- In a robot's forearm, a 5 mm bundle of wires must cross a running toothed belt and enter the hollow middle of its pulley without touching either. This part carries and shields it.
- Datum: the pulley's axis and the forearm's milled face; x along the belt towards the motor, z out from the face.
- Pulley with belt: 45.2 mm across, its end at z 13.5.
- The belt runs at z 4 to 13. Between its two spans, teeth included, at least 36 mm is free as far as x 100.
- Threads in the face: two M5 at x 64 and 88, both 7 mm to the left, seen from the pulley towards the motor with z up. One screw also holds the wires' clip.
- A slit plastic bell mouth snaps in on the pulley's axis: groove 28.4 mm across and 1.6 mm wide, barb 29.2 mm.
- A cover closes the space at about z 22.
- Load: the wires' tug only. Yearly: 1,000.

The way over the pulley leads between the belt's two spans. A strip 26 mm wide passes there with 5 mm free on each side. It starts flat on the face, climbs at 30° and levels out again, so its underside is at z 15, 1.5 mm clear of the pulley.

The bell mouth's groove asks for a 1.5 mm sheet. In DC01 steel that is stiff enough for a bundle of wires, and it bends easily to a 3 mm inside radius. The part is laser-cut, bent twice and zinc plated.

At the end the strip widens to a disc 46 mm across, which covers the pulley's end and its belt. The 28.5 mm hole in it lets the slit bell mouth close, pass and spring out behind the sheet, and still leaves a ring 8.75 mm wide. Two 5.5 mm holes take the foot's screws.

The part in build123d (millimetres):

```python
"""Wire guard. The origin is the foot's end on the milled face; x runs towards the pulley, against the brief's x, and meets the pulley's axis at 98."""

import math
from collections import namedtuple
from build123d import *

Strip = namedtuple("Strip", "thick radius width legs bends holes")  # holes: leg, along it, across, diameter
WIRE_GUARD, WIRE_GUARD_HEAD = Strip(1.5, 3, 26, (44, 28, 26), (30, -30), [(0, 10, -7, 5.5), (0, 34, -7, 5.5), (2, 26, 0, 28.5)]), 46


def eased(profile):
    """A half section (radius, height) with the corners that carry a third number chamfered by it."""
    points = []
    for k, (r, z, *size) in enumerate(profile):
        for r1, z1, *_ in (profile[k - 1], profile[(k + 1) % len(profile)]) if size else ():
            step = size[0] / math.hypot(r1 - r, z1 - z)
            points.append((r + (r1 - r) * step, z + (z1 - z) * step))
        if not size:
            points.append((r, z))
    return points


def spun(profile, place=Location()):
    section = Face(Wire.make_polygon([(r, 0, z) for r, z in eased(profile)]))
    return Solid.revolve(section, 360, Axis.Z).transform_shape(Matrix(place.wrapped.Transformation()))


def turned(profile, place=Location(), mode=Mode.ADD):
    add(spun(profile, place), mode=mode)


def ring(bore, outside, z0, z1, edge=0.0):
    """The half section of a ring or disc."""
    inner, outer = (edge,) * bool(edge and bore), (edge,) * bool(edge)
    return [(bore / 2, z0, *inner), (outside / 2, z0, *outer), (outside / 2, z1, *outer), (bore / 2, z1, *inner)]


def leg_frames(strip):
    """Where each straight leg of a bent strip starts, on its underside."""
    frames = [Location()]
    for length, angle in zip(strip.legs, strip.bends):
        pivot = strip.radius + strip.thick if angle > 0 else -strip.radius
        frames.append(frames[-1] * Pos(length, 0, pivot) * Rot(0, -angle, 0) * Pos(0, 0, -pivot))
    return frames


strip = WIRE_GUARD
head = WIRE_GUARD_HEAD

frames = leg_frames(strip)
with BuildPart() as part:
    if head:
        turned(ring(0, head, 0, strip.thick), frames[-1] * Pos(strip.legs[-1], 0, 0))
    for frame, length, angle in zip(frames, strip.legs, (*strip.bends, 0)):
        with Locations(frame):
            Box(length, strip.width, strip.thick, align=(Align.MIN, Align.CENTER, Align.MIN))
        if angle:
            with BuildSketch(Plane(frame * Pos(length, 0, strip.thick / 2) * Rot(0, 90, 0))):
                Rectangle(strip.thick, strip.width)
            pivot = frame * Pos(length, 0, strip.radius + strip.thick if angle > 0 else -strip.radius)
            revolve(axis=Axis(pivot.position, (0, -angle, 0)), revolution_arc=abs(angle))
    for leg, along, across, d in strip.holes:
        with Locations(frames[leg] * Pos(along, across, strip.thick / 2)):
            Cylinder(d / 2, strip.thick, mode=Mode.SUBTRACT)

result = part.part
```
